Each bracket hangs one finger housing under a gripper's crossbar and is joined to a twin at 31 mm pitch; 1,600 are made a year. From its underside and back face, the bar lies at 42 mm, and a clamp nut 6.2 mm wide and 4.5 mm high, bevelled below and centred 9.5 mm forward, bears 1.7 mm under the bar with 1,500 N from an M4 screw. At the seam a 4.46 × 16 mm sleeve, 37.5 mm up and 3 mm forward, encloses an M2.5 stud whose 4.2 × 8.8 mm nuts sink into the outer sides, with a 2 × 10 mm dowel at 14.5 mm; the housing lies 3.5 mm forward and reaches up to 32.7 mm, with lugs 22.2 mm apart up to 6.9 mm, M3 screws 15 mm apart at 28.5 mm, and a rubber flange 24 mm wide from 8 to 11 mm that stands 1.5 mm into the bracket, and the finger adds 0.6 N·m of bending.

Most of this piece is one profile: a 3.5 mm wall with a head 14 × 9 mm on top. I mill it from 6061-T6 and anodise it. At 0.6 N·m the 31 mm wide wall sees about 12 MPa across the M3 holes, so the 3.5 mm up to the housing is enough.

The head's groove is 6.6 mm wide with a round floor and a 4.2 mm mouth. The lips are flat underneath and 1.7 mm thick, so the nut pinches them against the bar and can't spread them.

Both sides have the same 4.5 mm reamed seat, so one bracket serves on the left or the right. The sleeve fills it at the seam and a nut at the outer side. The seat's last 0.5 mm stays at 4.3 mm, which the nut passes to bear on a flat floor 9 mm deep. The wall behind the seat is only 0.75 mm, a thin spot I accept.

Below, a 22 mm tongue fits between the lugs, and a groove 2.1 mm deep takes the flange.

The part in build123d (millimetres):

```python
"""Bracket."""

from math import radians, tan
from build123d import *

MODULE_W = 31
HOLDER_H = 42
SMALL_BREAK = 0.2
EDGE_BREAK = 0.3
DRILL_POINT = 140
NECK_W = 21.2
NECK_H = 8
WALL_T, HEAD_Y, HEAD_H = 3.5, 14, 9
HEAD_BEVEL_TOP, HEAD_BEVEL_LOW = 1.5, 2.8
TONGUE_W, TONGUE_H, NOTCH_R = 22, 7, 1.3
GROOVE_D, GROOVE_Y, GROOVE_Z, GROOVE_MOUTH = 6.6, 9.5, 37.7, 4.2
LIP_Z = 40.3  # the lips' flat undersides: the nut pinches them against the bar, and can't wedge them apart
TIE_Y, TIE_Z, TIE_HOLE_D, TIE_SEAT_D, TIE_SEAT_L = 3, 37.5, 2.7, 4.5, 9
TIE_DRILL_D, TIE_REAM_L = 4.3, 8.5  # the seat's last half millimetre stays as drilled, and the nut passes it
RIM_GROOVE_DEEP = 2.1
PIN_Z = 14.5
PIN_HOLE_D = 2.03
PIN_HOLE_L = 6
EAR_SCREW_D = 3
EAR_SCREW_PITCH = 15
EAR_SCREW_Z = 28.5
RIM_SLOT_OUT, RIM_SLOT_H = 2.4, 3.5  # room for the rubber flange, already spread by the plug pressed into it


def outline(corners):
    """A face through (u, v) or (u, v, corner radius)."""
    with BuildSketch() as sketch:
        with BuildLine():
            Polyline([c[:2] for c in corners], close=True)
        make_face()
        for u, v, *radius in corners:
            if radius and radius[0]:
                fillet(sketch.vertices().sort_by_distance((u, v, 0))[0], radius[0])
    face = sketch.face()
    return face if face.normal_at().Z > 0 else -face


def both_sides(corners):
    """The corners of a right half, followed by their mirror images."""
    return [*corners, *((-u, *rest) for u, *rest in reversed(corners))]


def front(y):
    """The plane of x and z at that y; it looks toward -y."""
    return Plane.XZ.offset(-y)


def side(x):
    """The plane of y and z at that x; it looks toward +x."""
    return Plane.YZ.offset(x)


def drilled(mouth, into, d, depth, point=True):
    """The room that a drill takes out."""
    tip = depth + point * d / 2 / tan(radians(DRILL_POINT / 2))
    with BuildPart() as hole:
        revolve(Plane.XZ * outline([(0, 0), (d / 2, 0), (d / 2, depth), (0, tip)]), Axis.Z)
    return Plane(mouth, z_dir=into) * hole.part


def lead_in(mouth, into, d, size=EDGE_BREAK):
    """The 90 degree chamfer at a hole's mouth."""
    return Solid.make_cone(d / 2 + size, d / 2 - size, 2 * size, Plane(mouth, z_dir=into))


EAR_SCREWS = [(x * EAR_SCREW_PITCH / 2, EAR_SCREW_Z) for x in (-1, 1)]


def bracket_section():
    low = HOLDER_H - HEAD_H
    return outline([(0, 0), (WALL_T, 0), (WALL_T, low), (HEAD_Y - HEAD_BEVEL_LOW, low), (HEAD_Y, low + HEAD_BEVEL_LOW),
                    (HEAD_Y, HOLDER_H - HEAD_BEVEL_TOP), (HEAD_Y - HEAD_BEVEL_TOP, HOLDER_H), (0, HOLDER_H)])


def bracket_face():
    return outline(both_sides([(TONGUE_W / 2, 0), (TONGUE_W / 2, TONGUE_H, NOTCH_R), (MODULE_W / 2, TONGUE_H), (MODULE_W / 2, HOLDER_H)]))


def rim_groove():
    x = NECK_W / 2 + RIM_SLOT_OUT
    return front(WALL_T) * outline(both_sides([(x, NECK_H, NOTCH_R), (x, NECK_H + RIM_SLOT_H, NOTCH_R)]))


with BuildPart() as bracket:
    extrude(side(0) * bracket_section(), MODULE_W / 2, both=True)
    extrude(front(HEAD_Y) * bracket_face(), HEAD_Y, mode=Mode.INTERSECT)
    # A groove takes the back edge of the housing's rubber flange
    extrude(rim_groove(), RIM_GROOVE_DEEP, mode=Mode.SUBTRACT)
    chamfer(bracket.faces().sort_by_distance((0, WALL_T, EAR_SCREW_Z))[0].inner_wires()[0].edges(), SMALL_BREAK)
    # Groove for the slot nut, hole for the joining stud
    with BuildSketch(side(0)):
        with Locations((GROOVE_Y, GROOVE_Z)):
            Circle(GROOVE_D / 2)
            Rectangle(GROOVE_D, LIP_Z - GROOVE_Z, align=(Align.CENTER, Align.MIN))
            Rectangle(GROOVE_MOUTH, HEAD_H, align=(Align.CENTER, Align.MIN))
        with Locations((TIE_Y, TIE_Z)):
            Circle(TIE_HOLE_D / 2)
    extrude(amount=MODULE_W / 2, both=True, mode=Mode.SUBTRACT)
    for way in (-1, 1):
        x, into = way * MODULE_W / 2, (-way, 0, 0)
        for d, depth in ((TIE_DRILL_D, TIE_SEAT_L), (TIE_SEAT_D, TIE_REAM_L)):
            add(drilled((x, TIE_Y, TIE_Z), into, d, depth, point=False), mode=Mode.SUBTRACT)
        add(drilled((x, WALL_T / 2, PIN_Z), into, PIN_HOLE_D, PIN_HOLE_L), mode=Mode.SUBTRACT)
        for y, z, d in ((TIE_Y, TIE_Z, TIE_SEAT_D), (WALL_T / 2, PIN_Z, PIN_HOLE_D)):
            add(lead_in((x, y, z), into, d, SMALL_BREAK), mode=Mode.SUBTRACT)
    for x, z in EAR_SCREWS:
        add(drilled((x, WALL_T, z), (0, -1, 0), EAR_SCREW_D, WALL_T), mode=Mode.SUBTRACT)

result = bracket.part
```
